A robot's front laser scanner looks out through a slot between base and cabinet. The slot needs a floor that keeps dirt and fingers out of the running gear. It must come off for service.

x is forward from the wheel axle, y from the centreline, z from the floor. Supports end level at z = 153.5: four lugs with M4 threads at x = 155, y = ±157.7 and ±230.4, two webs 9.5 thick ahead of x = 195 with their outer faces at y = ±107.5, and the side covers' top edges. Behind x = 195 those webs rise through the slot. A wall closes it at x = 111.4.

The side covers run at y = ±263 as far as x = 190, flare out to ±285 at x = 223 and end at x = 284. Behind x = 112 they too rise through the slot. The front lid starts at x = 286.

Rocker arms below swing up to z = 152.2. The scanner's window begins at z = 155, inside a rim that ends at 157.6. 100 a year.

Between the rocker arms at 152.2 and the scanner's window at 155 there is room for a flat sheet and nothing more. A flange turned down could meet a rocker, and one turned up would stand in the view. So this is a plain laser-cut blank of 1.52 mm DC01, powder coated, whose top comes to 155.

The supports make up for the missing flanges: the sheet lies on the lugs, the webs and the side covers' edges. Only the tongue between the webs hangs free, 83 mm long, and it bears just its own 0.2 kg.

It is an E in plan. The front edge runs straight across at x = 284, 2 mm short of the lid. A tongue 195 mm wide between the webs and a wing outside each of them reach back to x = 112.5, 1.1 mm short of the wall and 0.5 mm clear of the webs. The outer edge follows the side covers through their flare.

Four M4 button screws through 4.5 mm holes over the lugs hold it down, and with those screws out it lifts clear of its supports. Their heads are 2.2 mm high and end at 157.2, just below the top of the rim round the scanner's window, so they stay out of its view.

The tongue is there to close the slot: without it the sheet would leave a hole 196 mm wide and 84 mm long in front of the wall, where dirt and fingers could get in below. The wings start at x = 112.5 because at x = 112 they would touch the side covers, which rise there. The webs are welded to the wall, so the four corners of tongue and wings beside them are rounded by 8 mm, which clears a fillet of 5 mm.

The part in OpenSCAD (millimetres):

```openscad
// Slot floor. x and y are the brief's; z = 0 is the sheet's underside, 153.48 above the floor.

$fn = 96;

PLATE = 12.7;
SPAR = 9.53;
SHEET = 1.52;
CLEAR_4 = 4.5;
WIDTH = 570;
SIDE = WIDTH / 2;
SEAM_X = 285;
WAIST_Y = 263;
WAIST_X = 190;
FLARE_X = 223;
BASE_BEND = 12;
SLOT_X = 112;
SPAR_Y = 98;
SPAR_STEP = 195;
ROCKER_Y = 222;
BOSS_Y = 166;
BUSH_FLANGE = 1.5;
LUG_PLAY = 0.5;
LUG_YS = [BOSS_Y - BUSH_FLANGE - LUG_PLAY - PLATE, ROCKER_Y + BUSH_FLANGE + LUG_PLAY];
LUG_SCREW_X = 155;
eps = 1;

function xy(p) = [p[0], p[1]];
function unit(v) = v / norm(v);

// The points of an arc of radius r that rounds a corner between its neighbours
function arc(before, corner, after, r) =
    let (
        back = unit(before - corner),
        on = unit(after - corner),
        half = acos(back * on) / 2,
        centre = corner + unit(back + on) * r / sin(half),
        start = corner + back * r / tan(half) - centre,
        from = atan2(start[1], start[0]),
        sweep = sign(cross(-back, on)) * (180 - 2 * half),
        steps = ceil($fn * abs(sweep) / 360)
    )
    [for (i = [0:steps]) let (a = from + sweep * i / steps) centre + r * [cos(a), sin(a)]];

// A face inside the corners [x, y]; a third number rounds that corner.
module outline(points) {
    n = len(points);
    polygon([
        for (k = [0:n - 1])
            let (p = points[k])
            each len(p) > 2
                ? arc(xy(points[(k + n - 1) % n]), xy(p), xy(points[(k + 1) % n]), p[2])
                : [p]
    ]);
}

// The corners on the -y side, followed by their mirror images.
function both_sides(points) = concat(points, [
    for (k = [len(points) - 1:-1:0])
        let (p = points[k])
        len(p) > 2 ? [p[0], -p[1], p[2]] : [p[0], -p[1]]
]);

// The skin along the near side of the base.
waist_path = [
    [WAIST_X, -WAIST_Y, BASE_BEND],
    [FLARE_X, -SIDE, BASE_BEND + SHEET],
    [SEAM_X - 1, -SIDE]
];

back = SLOT_X + 0.5;  // clear of the side covers, which rise behind SLOT_X
half = concat([[back, -WAIST_Y]], waist_path);
// Round a web, between tongue and wing; the rounded corners clear its weld to the wall
bay = [
    [back, 0.5 - SPAR_Y, 8],
    [SPAR_STEP + 0.5, 0.5 - SPAR_Y],
    [SPAR_STEP + 0.5, -SPAR_Y - SPAR - 0.5],
    [back, -SPAR_Y - SPAR - 0.5, 8]
];

difference() {
    linear_extrude(SHEET)
        outline(both_sides(concat(bay, half)));

    for (s = [-1, 1], y = LUG_YS)
        translate([LUG_SCREW_X, s * (y + PLATE / 2), -eps])
            cylinder(d = CLEAR_4, h = SHEET + 2 * eps);
}
```
